- Design the outer flap that holds a patient's left shoe on an exoskeleton's foot. It goes over the instep and is drawn toward a short inner flap by a ratchet.
- Datum: the standing face under the shoe, at the foot of a metal upright on the outer side, level with the ankle.
- The upright leans outward at 4.5 degrees. Two M4 screws enter it 33 mm above the datum, 16 mm ahead of the ankle and 16 mm behind. A clamp strip 14 × 50 mm presses the flap on it.
- The inner flap ends about 78 mm inward and 87 mm up.
- The ratchet buckle is 26 mm wide and has one M4 screw, 45 mm ahead of the ankle, about 18 mm inward and 91 mm up. The screw comes from inside the flap, with a 15 mm washer under its head.
- The foot pulls up with about 60 N in a step.
- Ankle movement must stay free. Wiped often; 100 a year.

The flap must wrap different shoes yet spread the ratchet's pull, which calls for thick fabric rather than a shell. I cut it by laser from 4 mm material and shape it over a form.

It runs about 123 mm from the upright to its free edge, which stops 20 mm short of the inner flap. With a gap of only 2 mm the edges would meet after 2 mm of pull, and the ratchet couldn't tighten the flap on a slimmer shoe.

At the upright it is 56 mm wide, enough for the whole clamp strip. Two 4.5 mm holes, 32 mm apart and 10 mm from the end, take the screws. The strip carries the pull across the width, so the holes don't tear.

From there the flap sweeps forward. Over the instep it lies between about 1 and 81 mm ahead of the ankle, so it holds the shoe down from in front of the joint. One more 4.5 mm hole takes the buckle.

The model, in CadQuery:

```python
"""Foot binding left. x runs outward from the exoskeleton's middle, y up from the floor and z forward from the ankle; the brief's datum lies at x 116, y 22, z 0."""

import math
import cadquery as cq

HIP_X, HIP_Z = 205, 925  # middle of the hip pivot
DROP = 77  # hip pivot to abduction hinge
CANT = 4.5  # the latched legs slope inward
ANKLE_SIDE = 17
SOLE_T = 4
MAT_T = 3
PLATE_T = 8
BRACKET_T = 7
LIP = 22, 28, 16  # the bracket's upstand on the inner side: its two faces and its height
PLATE_TOP = SOLE_T + MAT_T + PLATE_T
FLAP_T = 4
BRACKET_TOP = PLATE_TOP + BRACKET_T
inboard = lambda gap, z: (HIP_X - gap / math.cos(math.radians(CANT)) - (HIP_Z - DROP - z) * math.tan(math.radians(CANT)), z)  # a point at height z, so far inside the sloping leg
BINDING_STRAP = 45
BUCKLE_AT = 10
BINDING_SIDE = ANKLE_SIDE + BRACKET_T + FLAP_T / 2
BINDING_SCREW = 10
BINDING_ROW = (-16, 16)
BINDING_TRIM = 18  # taken off the free edge, which leaves 20 mm to the inner flap for the ratchet to draw in
BINDING_PATH = [(LIP[0] - FLAP_T / 2, BRACKET_TOP - 2), (LIP[0] - FLAP_T / 2, 92, 45), (66, 134, 36), (*inboard(BINDING_SIDE, 98), 30), inboard(BINDING_SIDE, 45)]
CLEAR = {3: 3.4, 4: 4.5, 5: 5.5, 6: 6.6, 8: 9}
Z = cq.Vector(0, 0, 1)


def corner(before, point, after):
    """Start, middle and end of the arc that rounds a corner, and the angle it turns through."""
    a, p, b = (cq.Vector(*q[:2]) for q in (before, point, after))
    r, u, v = point[2] if len(point) > 2 else 0, (p - a).normalized(), (b - p).normalized()
    turn = math.atan2(u.cross(v).z, u.dot(v))
    back = r * math.tan(abs(turn) / 2)
    middle = p + (v - u).normalized() * (r / math.cos(turn / 2) - r) if back > 1e-6 else None
    return p - u * back, middle, p + v * back, turn


def outline(points):
    """A closed wire through corners (x, y) or (x, y, radius), at the underside of the sheet; the first corner is sharp."""
    wire = cq.Workplane("XY", origin=(0, 0, -FLAP_T / 2)).moveTo(*points[0])
    for before, point, after in zip(points, points[1:], points[2:] + points[:1]):
        start, middle, end, _ = corner(before, point, after)
        wire = wire.lineTo(start.x, start.y)
        if middle is not None:
            wire = wire.threePointArc((middle.x, middle.y), (end.x, end.y))
    return wire.close()


def stretches(path):
    """The flats and bends along a path with rounded corners: start, heading, distance so far, length, turn, radius."""
    out, at, run = [], cq.Vector(*path[0][:2]), 0
    for k in range(1, len(path)):
        start, _, end, turn = corner(*path[k - 1:k + 2]) if k < len(path) - 1 else (cq.Vector(*path[k][:2]), None, None, 0)
        heading = (start - at).normalized()
        out.append((at, heading, run, (start - at).Length, 0, 0))
        run += (start - at).Length
        if turn:
            out.append((start, heading, run, abs(turn) * path[k][2], math.degrees(turn), path[k][2]))
            run += abs(turn) * path[k][2]
        at = end
    return out


def flat(blank, start, heading, run, length):
    """A flat stretch of the blank, set in its place along the path."""
    piece = blank.intersect(cq.Workplane("XY").box(length, 400, 2 * FLAP_T).translate((run + length / 2, 0, 0)))
    plane = cq.Plane(start, heading, heading.cross(Z))
    return cq.Workplane(obj=piece.val().moved(cq.Location(plane) * cq.Location((-run, 0, 0))))


def bend(blank, start, heading, run, length, turn, radius):
    """A bent stretch of the blank, lofted through sections as wide as the blank is there."""
    plane = cq.Plane(start, heading, heading.cross(Z))
    axis = start + Z.cross(heading) * math.copysign(radius, turn)
    count = 4 + int(abs(turn) / 12)
    sections = []
    for k in range(count + 1):
        s = run + length * k / count
        line = cq.Edge.makeLine(cq.Vector(s, -2000, 0), cq.Vector(s, 2000, 0))
        span = sorted(v.Y for v in line.intersect(blank.val()).Vertices())
        low, high, t = span[0], span[-1], FLAP_T / 2
        points = [plane.toWorldCoords(p) for p in ((0, low, -t), (0, low, t), (0, high, t), (0, high, -t))]
        sections.append(cq.Wire.makePolygon(points, close=True).rotate(axis, axis + Z, turn * k / count))
    return cq.Workplane(obj=cq.Solid.makeLoft(sections))


def make_foot_binding_left():
    """Its free edge falls within the bend over the instep, so the model is trimmed after folding; the laser cuts the blank shorter by as much."""
    runs = stretches(BINDING_PATH)
    end = sum(s[3] for s in runs)
    split, crown = runs[2][2], runs[3][2] + 20
    holes = [(end - BINDING_SCREW, y) for y in BINDING_ROW] + [(runs[4][2] + BUCKLE_AT, BINDING_STRAP)]
    blank = (
        outline([(0, -26), (22, -26, 30), (crown, 14, 150), (end - 25, -26, 30), (end, -26), (end, 30), (crown, 92, 120), (39, 62, 30), (0, 30)])
        .pushPoints(holes)
        .circle(CLEAR[4] / 2)
        .extrude(FLAP_T)
    )

    flap = (
        bend(blank, *runs[3])
        .union(flat(blank, *runs[4][:4]))
        .union(bend(blank, *runs[5]))
        .union(flat(blank, *runs[6][:4]))
    )

    start, heading, run, _, _, radius = runs[3]
    angle = math.degrees((split + 7 + BINDING_TRIM - run) / radius)
    trim = (
        cq.Workplane(cq.Plane(start, heading, Z))
        .transformed(offset=(0, -radius, 0), rotate=(0, 0, -angle))
        .center(-15, radius)
        .rect(30, 40)
        .extrude(99, both=True)
    )
    return flap.cut(trim)


result = make_foot_binding_left()
```
